An encoder has to sit behind a warm holding brake without touching it. Design the bracket between them. z = 0 is the encoder's face, plus is toward the brake.

- Stand: seats at z = 13.5 inside an 84.1 mm register; M4 threads on a 76 circle at 18°, 162° and 270°, for M4 x 20 screws.
- Brake: flange from z = 9.5 to 13.5, 84 mm round but cut to 65 mm square. Its four screw heads, 7 mm wide, reach z = 5.5 at 45° on a 76 circle.
- Encoder: 58 mm across, 59 g, pilot 21.96 mm, three M3 x 8 through a 3 mm foot on a 51 circle at 30°, 150° and 270°. A 17 mm hub turns in the middle.
- A 3 mm cable passes at x = 18.5, y = 35.
- The motor's cover, bored 84.2 mm, centres on this part.

The encoder must run true to the register. 5,000 a year.

The brake's flange is cut square, so there is room beside its flat sides. Three legs, 13 mm wide, stand there and carry a round plate over the brake. They are milled to a 66 mm span, which clears the flange by 0.5 mm a side.

The load is only the encoder's weight, so the plate is 3.5 mm of die-cast A380. It thickens to 5 mm at three bosses to give the M3 screws their thread. Even there 4.5 mm of air remains to the brake, and the plate clears the brake's screw heads by 2 mm.

The rim is turned to 84.06 mm and the bore to 22 mm, so the encoder follows the register within a few hundredths. The same rim serves the cover. A flat across the top, 32 mm from the axis, lets the cable by.

The model, in FreeCAD:

```python
"""Encoder carrier. Stands on three legs in the 84.1 mm register, and bridges the brake without touching it."""

import math
import FreeCAD as App
import Part
from FreeCAD import Vector

WIDTH = 100.5
HALF = WIDTH / 2
STOCK = 0.5
DRAFT = 1
SHORT_DRAFT = 4
CAST_R = 1
ROOM_R = 1.9
SMALL_R = 0.6
LEAD = 0.5  # lead-in chamfers
CLEAR = {3: 3.4, 4: 4.5, 5: 5.5}
PILOT_PLAY = 0.04
BRAKE_PCD = 76
CARRIER_ANGLES = (18, 162, 270)  # of the M4 screws through the legs
BRAKE_D = 65
BRAKE_FLANGE = (84, 4)
REGISTER_PLAY = 0.1
REGISTER_D = BRAKE_FLANGE[0] + REGISTER_PLAY
CARRIER_T = 5  # at the bosses of the encoder's screws
CARRIER_WALL = 3.5
CARRIER_BOSS_R = 3.6
CARRIER_LEG = 13  # width
CARRIER_GAP = 4.5  # air between it and the back of the warm brake
CARRIER_H = CARRIER_T + CARRIER_GAP + BRAKE_FLANGE[1]
CARRIER_D = REGISTER_D - PILOT_PLAY
CARRIER_SPAN = BRAKE_D + 1  # between its legs
CARRIER_FLAT = 32
CARRIER_BORE = 22
ENCODER_PCD = 51
ENCODER_SCREWS = (30, 150, 270)


def turned_by(point, degrees):
    a = math.radians(degrees)
    return (point[0] * math.cos(a) - point[1] * math.sin(a), point[0] * math.sin(a) + point[1] * math.cos(a))


def polar(radius, degrees):
    return turned_by((radius, 0), degrees)


def slope(degrees):
    return math.tan(math.radians(degrees))


CARRIER_SCREWS = [polar(BRAKE_PCD / 2, a) for a in CARRIER_ANGLES]
ENCODER_HOLES = [polar(ENCODER_PCD / 2, a) for a in ENCODER_SCREWS]


def rounded_rectangle(x0, x1, y0, y1, r, z):
    """A closed wire at height z."""
    k = r * math.sqrt(0.5)
    corners = [(x1 - r, y0 + r, 270), (x1 - r, y1 - r, 0), (x0 + r, y1 - r, 90), (x0 + r, y0 + r, 180)]
    arcs = []
    for cx, cy, a in corners:
        points = [polar(r, a), turned_by((k, k), a), polar(r, a + 90)]
        arcs.append([Vector(cx + px, cy + py, z) for px, py in points])
    edges = []
    for i, arc in enumerate(arcs):
        edges.append(Part.Arc(*arc).toShape())
        edges.append(Part.LineSegment(arc[2], arcs[(i + 1) % 4][0]).toShape())
    return Part.Wire(edges)


def leg_block(screw, angle, start, end):
    """A leg that narrows from z = start to z = end."""
    side = 90 * round(angle / 90)
    x0 = CARRIER_SPAN / 2 - 2 * STOCK
    x1 = x0 + HALF / 2
    y = turned_by(screw, -side)[1]
    y0, y1 = y - CARRIER_LEG / 2, y + CARRIER_LEG / 2
    d = (end - start) * slope(2.5)
    wide = rounded_rectangle(x0, x1, y0, y1, ROOM_R, start)
    narrow = rounded_rectangle(x0 + d, x1 - d, y0 + d, y1 - d, ROOM_R - d, end)
    return Part.makeLoft([wide, narrow], True, True).rotated(Vector(0, 0, 0), Vector(0, 0, 1), side)


def carrier_casting():
    """A round plate on three legs, parted at the encoder's face."""
    foot = CARRIER_H + STOCK
    plate = Part.makeCylinder(WIDTH, CARRIER_WALL + STOCK, Vector(0, 0, -STOCK))
    legs = [leg_block(at, a, CARRIER_WALL - 1, foot) for at, a in zip(CARRIER_SCREWS, CARRIER_ANGLES)]
    body = plate.multiFuse(legs).removeSplitter()
    body = body.makeFillet(CAST_R, [
        e for e in body.Edges
        if e.Length < WIDTH and all(abs(v.Z - CARRIER_WALL) < 0.01 for v in e.Vertexes)
    ])

    boss_h = CARRIER_T - CARRIER_WALL
    boss_foot = CARRIER_BOSS_R + boss_h * slope(SHORT_DRAFT)
    bosses = [Part.makeCone(boss_foot, CARRIER_BOSS_R, boss_h, Vector(x, y, CARRIER_WALL)) for x, y in ENCODER_HOLES]
    body = body.multiFuse(bosses).removeSplitter()
    body = body.makeFillet(SMALL_R, [
        e for e in body.Edges
        if isinstance(e.Curve, Part.Circle)
        and abs(e.Curve.Radius - boss_foot) < 1e-4
        and abs(e.Curve.Center.z - CARRIER_WALL) < 1e-4
    ])

    # a flat lets the encoder's cable pass
    flat = Part.Face(Part.makePolygon([
        Vector(-HALF, CARRIER_FLAT, -STOCK),
        Vector(-HALF, CARRIER_FLAT + HALF, -STOCK),
        Vector(-HALF, CARRIER_FLAT + HALF, foot),
        Vector(-HALF, CARRIER_FLAT - (foot + STOCK) * slope(DRAFT + 0.5), foot),
        Vector(-HALF, CARRIER_FLAT, -STOCK),
    ]))
    return body.cut(flat.extrude(Vector(WIDTH, 0, 0)))


casting = carrier_casting()

turned = Part.makeCylinder(CARRIER_D / 2, CARRIER_H)
turned = turned.makeChamfer(LEAD, [e for e in turned.Edges if isinstance(e.Curve, Part.Circle)])
turned = turned.cut(Part.makeCylinder(CARRIER_BORE / 2, CARRIER_H + 2 * STOCK, Vector(0, 0, -STOCK)))
turned = turned.cut(Part.makeCone(CARRIER_BORE / 2 + LEAD, CARRIER_BORE / 2, LEAD))
carrier = casting.common(turned)

# the legs are milled where they pass the brake's flange
carrier = carrier.cut(Part.makeBox(
    CARRIER_SPAN, CARRIER_SPAN, CARRIER_H,
    Vector(-CARRIER_SPAN / 2, -CARRIER_SPAN / 2, CARRIER_H - BRAKE_FLANGE[1] - 1),
))
for x, y in CARRIER_SCREWS:
    carrier = carrier.cut(Part.makeCylinder(CLEAR[4] / 2, CARRIER_H + 2 * STOCK, Vector(x, y, -STOCK)))
for x, y in ENCODER_HOLES:
    carrier = carrier.cut(Part.makeCylinder(3 / 2, CARRIER_H + 2 * STOCK, Vector(x, y, -STOCK)))

result = carrier.removeSplitter()
Part.show(result)
```
